- Keeps the battery pack of a toy car down on its floor. Walls on the floor already hold the pack sideways and lengthways.
- Pack: three cells side by side, 42.6 mm long, 17 mm wide, 21 g.
- A foam pad lies on the pack, 7 mm wide and 28.4 mm long. Squeezed to 1.4 mm, its top is level with the two mounting bosses.
- Bosses: 4.6 mm across, 50 mm apart along the pack, for 2.2 mm tapping screws from above.
- Load: 10 N upward through the pad, when the car lands on its roof at 50 g.
- A sliding part passes 5.9 mm above the bosses.
- The pack gets warm, up to 50 C, and is replaced only in repair. 100,000 a year.

Pad and bosses are level, so a straight bar is enough, with no bends or feet. It is 6.2 mm wide, 1.5 mm thick and 56 mm long, with a 2.5 mm screw hole at each end.

Across 50 mm a flat bar would bow and let the pack rattle. A rib 1.1 mm wide and 2 mm high along the top makes it about 4.5 times as stiff. With 10 N spread over the pad the bending moment is 5 × 25 - 5 × 7.1 = 90 N mm, or about 27 MPa at the rib's edge. ABS carries that for a moment, even warm.

The rib is 43 mm long and stops short of the screw heads. Bar and rib together stand 3.5 mm high, under the 5.9 mm limit.

Moulded in ABS it is a simple open-and-shut part.

The model, in build123d:

```python
"""Battery strap."""

import math
from build123d import *

WALL = 1.5
DRAFT = 1
SCREW_CLEAR = 2.5
CELL_D = 14.2
PACK_L = 3 * CELL_D
STRAP_SCREW = PACK_L / 2 + 3.7
STRAP_W = 6.2


def box_points(x0, x1, y0, y1, r=0):
    return [(x0, y0, r), (x1, y0, r), (x1, y1, r), (x0, y1, r)]


def centred(spot, x, y, r=0):
    return box_points(spot[0] - x / 2, spot[0] + x / 2, spot[1] - y / 2, spot[1] + y / 2, r)


def corners(points, by):
    """Each corner of the outline grown by so much: place, radius, and the ways in and out."""
    spots = [Vector(p[0], p[1]) for p in points]
    hand = math.copysign(1, sum(a.cross(b).Z for a, b in zip(spots, spots[1:] + spots[:1])))
    for k, p in enumerate(points):
        into, out = (spots[k] - spots[k - 1]).normalized(), (spots[(k + 1) % len(spots)] - spots[k]).normalized()
        radius = p[2] if len(p) > 2 else 0
        yield (spots[k] + (into + out).cross(Vector(0, 0, hand)) * (by / (1 + into.dot(out))),
               radius and max(radius + by * math.copysign(1, hand * into.cross(out).Z), 0.2), into, out)


def outline(points, by=0.0):
    """A closed wire through corners (x, y) or (x, y, radius), or through runs of points."""
    if isinstance(points[0], list):
        spots = [c[0] for c in corners([p for run in points for p in run[:-1]], by)]
        spots, edges = spots + spots[:1], []
        for run in points:
            edges.append(Edge.make_spline(spots[:len(run)]) if len(run) > 2 else Edge.make_line(*spots[:2]))
            spots = spots[len(run) - 1:]
        return Wire(edges)
    ends = []
    for spot, radius, into, out in corners(points, by):
        half = math.radians(into.get_angle(out)) / 2
        ends.append((spot - into * radius * math.tan(half), spot + (out - into).normalized() * radius * (1 / math.cos(half) - 1), spot + out * radius * math.tan(half)) if radius else (spot,))
    edges = []
    for here, there in zip(ends, ends[1:] + ends[:1]):
        edges += [Edge.make_three_point_arc(*here)] if len(here) > 1 else []
        edges.append(Edge.make_line(here[-1], there[0]))
    return Wire(edges)


def taper(height, draft=DRAFT):
    return abs(height) * math.tan(math.radians(draft))


def slab(points, root, tip, by=0.0, draft=DRAFT, at=Plane.XY):
    """An outline extruded from its root, narrowing toward its tip."""
    if not draft:
        return Solid.extrude(at.offset(root) * Face(outline(points, by)), at.z_dir * (tip - root))
    return Solid.make_loft([at.offset(root) * outline(points, by), at.offset(tip) * outline(points, by - taper(tip - root, draft))], ruled=True)


def post(spot, d, root, tip, draft=DRAFT, at=Plane.XY):
    """A round boss or core pin, d across at its tip."""
    base = Plane(at.from_local_coords((spot[0], spot[1], root)), at.x_dir, at.z_dir * math.copysign(1, tip - root))
    return Solid.make_cone(d / 2 + taper(tip - root, draft), d / 2, abs(tip - root), base) if draft else Solid.make_cylinder(d / 2, abs(tip - root), base)


def pin(spot, d, root, tip, at=Plane.XY):
    return post(spot, d, root, tip, 0, at)


with BuildPart() as strap:
    add(slab(centred((0, 0), STRAP_W, 2 * STRAP_SCREW + STRAP_W, 3), 0, WALL))
    add(slab(centred((0, 0), 1.1, 2 * STRAP_SCREW - 7), WALL, WALL + 2))
    add([pin((0, way * STRAP_SCREW), SCREW_CLEAR, 0, WALL) for way in (1, -1)], mode=Mode.SUBTRACT)

result = strap.part
```
